A sandblast cabinet, 1,220 × 600 mm, stands on four of these, one outside each corner, and each may have to carry 1,230 N: half of 250 kg, when an uneven floor leaves two legs loaded. Measured from the cabinet's vertical corner edge and from the floor, both walls have M6 holes at 17 and 140 mm, 905 mm up; at the rear, M6 seam screws also come through at 81 mm, 657 up, and at 19 mm, 808 up; a cross-brace meets the end face at 78 mm and an air regulator's bracket the front left leg at 36 and 103 mm, both 657 up. The doors swing from 922 mm upward, a foot plate 80 mm square and 3 mm thick goes underneath, and we build 12,000 legs a year.

Four corners need two left-handed and two right-handed legs, unless one shape does for both. I make the leg an angle with two equal faces, pierced alike, so a single part fits any corner. Some holes stay empty, which costs little on a laser. The second slot at 808 mm, 46 mm from the cabinet's edge, meets no screw at any corner and can be left out.

It is 2 mm DC01, laser-cut, folded once and powder coated after the foot is welded on. Each face is 158 mm wide at the top, which leaves room for two screws 123 mm apart to keep the leg from swinging. It tapers to 80 mm at the foot, the width of the foot plate. There the section is about 313 mm², so 1,230 N gives only 4 MPa.

The leg starts 3 mm up, on its plate, and ends at 918 mm, 4 mm below the doors. At 657 mm a 16 × 7 mm slot takes either the brace's screw or the rear seam's, which lie 3 mm apart.

CAD program (build123d, mm):

```python
"""Leg. A tapered angle about its outer corner, pierced alike on both faces so that it fits any corner."""

from math import radians, sin, tan
from build123d import *

WAIST_BOLT_Z, BOLT_INSET = 905, 17
M6_HOLE = 6.6
LEG_SHEET, LEG_Z, LEG_TOP, LEG_FOOT, FOOT_PLATE = 2, 918, 158, 80, 3
LEG_BOLTS = (BOLT_INSET + LEG_SHEET, 142)  # from the leg's corner
LEG_SLOT_Z, LEG_SLOTS = 808, (22, 48)
BRACE_Z, BRACE_BOLT, BRACKET_BOLTS = 657, 80, (38, 105)


def sind(angle):
    return sin(radians(angle))


def tand(angle):
    return tan(radians(angle))


def frame(origin, x, z):
    return Location(Plane(origin, x_dir=x, z_dir=z))


def spot(place, x=0, y=0, z=0):
    """A point of a placed piece, in the product."""
    return (place * Pos(x, y, z)).position


def way(place, x=0, y=0, z=1):
    """A direction of a placed piece, in the product."""
    return spot(place, x, y, z) - spot(place)


def contour(corners):
    """A closed wire through corners (x, y) or (x, y, radius)."""
    points, runs = [Vector(c[0], c[1]) for c in corners], []
    for k, (corner, point) in enumerate(zip(corners, points)):
        back, on = (points[k - 1] - point).normalized(), (points[(k + 1) % len(points)] - point).normalized()
        radius, half = corner[2] if len(corner) > 2 else 0, back.get_angle(on) / 2
        crown = point + (back + on).normalized() * (radius / sind(half) - radius) if radius else None
        runs.append((point + back * (radius / tand(half)), crown, point + on * (radius / tand(half))))
    edges = []
    for k, (start, crown, end) in enumerate(runs):
        if (start - runs[k - 1][2]).length > 1e-5:
            edges.append(Edge.make_line(runs[k - 1][2], start))
        if crown is not None:
            edges.append(Edge.make_three_point_arc(start, crown, end))
    return Wire(edges)


def pad(corners, start, end, at=Location(), mode=Mode.ADD, taper=0):
    """Extrudes an outline between two heights."""
    with BuildSketch(Plane(at).offset(start)) as sketch:
        add(Face(contour(corners)))
    return extrude(sketch.sketch, amount=abs(end - start), dir=way(at) * (end - start), taper=taper, mode=mode)


def strip(path, sheet, radius=None):
    """The section of a folded sheet that lies on the left of a path."""
    points = [Vector(*point) for point in path]
    runs = [(b - a).normalized() for a, b in zip(points, points[1:])]
    near, far, inner = [], [], radius or sheet
    for point, a, b in zip(points, [runs[0], *runs], [*runs, runs[-1]]):
        turn, other = a.cross(b).Z, point + Vector(-a.Y - b.Y, a.X + b.X) * (sheet / (1 + a.dot(b)))
        radii = (0, 0) if abs(turn) < 1e-6 else (inner + sheet, inner) if turn > 0 else (inner, inner + sheet)
        near.append((point.X, point.Y, radii[0]))
        far.append((other.X, other.Y, radii[1]))
    return near + far[::-1]


ALONG_X = frame((0, 0, 0), (0, 1, 0), (1, 0, 0))  # sketch in (y, z)
ALONG_Y = frame((0, 0, 0), (1, 0, 0), (0, -1, 0))  # sketch in (x, z), heights toward -y

faces = (ALONG_Y * Pos(0, 0, -LEG_SHEET), ALONG_X)
with BuildPart() as leg:
    pad(strip([(0, LEG_TOP), (0, 0), (LEG_TOP, 0)], LEG_SHEET), FOOT_PLATE, LEG_Z)
    with BuildSketch(*map(Plane, faces)):
        Polygon((LEG_FOOT, FOOT_PLATE), (LEG_TOP, FOOT_PLATE), (LEG_TOP, LEG_Z), align=None)
        with Locations(*[(at, WAIST_BOLT_Z) for at in LEG_BOLTS], *[(at, BRACE_Z) for at in BRACKET_BOLTS]):
            Circle(M6_HOLE / 2)
        with Locations(*[(at, LEG_SLOT_Z) for at in LEG_SLOTS], (BRACE_BOLT, BRACE_Z)):
            SlotOverall(16, 7)
    extrude(amount=LEG_SHEET, mode=Mode.SUBTRACT)

result = leg.part
```
